To steer or push a 230 kg floor robot by hand, the user holds two bent tube handles, and each needs a bracket that joins it to the outside of a 2 mm steel side flange. From the flange's upper 7 mm hole, a second lies 90 mm below, a cable grommet with a 16 mm collar 45 mm below, and the flange ends 27 mm above; the 25 mm tube starts 123 mm above the hole, 17.5 mm outside the flange's face, and runs rearward, rising by 2 degrees, while the hand's bar lies 157 mm above and 52 mm inboard. A hand may load it with 250 N in any direction; on the left side a hose eye of 4 mm plate also stands on it, 15 mm behind the holes. The machine is splashed but kept indoors, and 800 brackets a year are needed.

A flat plate does it: 5 mm thick, cut by laser from S500MC, since S235 is too weak for an outward pull, as worked out below. It fills the space between flange and tube exactly, so the tube lies against its outer face and is welded along it. With no bends, one blank serves both sides.

The stem is 36 mm wide, which leaves 22 mm behind the holes for the hose eye. A fore-and-aft push of 250 N on a 157 mm lever gives 39 N m at the upper hole, about 36 MPa.

Pushing sideways is worse, since the hand sits 130 mm above the flange's edge: pushed inward, 32.5 N m bend the plate across its thickness there. It is about 43 mm wide at that height, and sees 181 MPa, against a yield of 500. Pulled outward, the plate leaves that edge and hangs on the upper bolt: 39 N m on the 29.4 mm of plate beside the hole give 320 MPa. S235 yields at 235, and the handle would bend out; S500MC holds it with a factor of 1.56 in the same 5 mm. From the upper hole up it widens in a 60 mm curve to a head about 60 mm long under the tube.

Two 6.6 mm holes take M6 bolts, and a 17 mm hole clears the grommet. The plate is coated together with its handle.

The model, in FreeCAD:

```python
"""Handle bracket, lying flat: x runs to the robot's rear and y up from the floor, so the upper bolt hole lies at (478, 755)."""

from math import cos, radians, sin, tan
import FreeCAD as App
import Part
from FreeCAD import Vector

UPRIGHT_KNEE = 745
HANDLE_ROOT = (478, 878)
HANDLE_RISE = 2
HANDLE_T, HANDLE_BOLTS, THROTTLE_AT, THROTTLE_HOLE = 5, [(478, 665), (478, 755)], (478, 710), 12  # the last is the flange's own hole, under the grommet's collar


def polar(r, angle, centre=(0, 0)):
    return centre[0] + r * cos(radians(angle)), centre[1] + r * sin(radians(angle))


def rounded(points):
    """A polygon with round corners; a third number gives a corner its own radius."""
    corners = [Vector(x, y, 0) for x, y, _ in points]
    arcs = []
    for i, (_, _, r) in enumerate(points):
        corner = corners[i]
        back = (corners[i - 1] - corner).normalize()
        ahead = (corners[(i + 1) % len(corners)] - corner).normalize()
        inward = (back + ahead).normalize()
        half = back.getAngle(ahead) / 2
        reach = r / tan(half)
        middle = corner + inward * (r / sin(half) - r)
        arcs.append((corner + back * reach, middle, corner + ahead * reach))
    edges = []
    for arc, following in zip(arcs, [*arcs[1:], arcs[0]]):
        edges.append(Part.Arc(*arc).toShape())
        edges.append(Part.LineSegment(arc[2], following[0]).toShape())
    return Part.Face(Part.Wire(edges))


def handle_bracket():
    """It is bolted to the side flange, and a tube handle is welded along its head."""
    (y, low), _ = HANDLE_BOLTS
    head = lambda along, up: (*polar(up, 90 + HANDLE_RISE, polar(along, HANDLE_RISE, HANDLE_ROOT)), 4)
    flat = rounded([(y - 14, low - 14, 6), (y + 22, low - 14, 6), (y + 22, UPRIGHT_KNEE + 20, 60), head(62, -14), head(62, 9), head(2, 9), (y - 14, HANDLE_ROOT[1] - 20, 20)])
    plate = flat.extrude(Vector(0, 0, HANDLE_T))
    holes = [Part.makeCylinder(3.3, HANDLE_T + 2, Vector(*at, -1)) for at in HANDLE_BOLTS]
    holes.append(Part.makeCylinder(THROTTLE_HOLE / 2 + 2.5, HANDLE_T + 2, Vector(*THROTTLE_AT, -1)))
    return plate.cut(holes)  # S500MC: an outward pull puts 320 MPa on it beside the upper hole


result = handle_bracket()
Part.show(result)
```
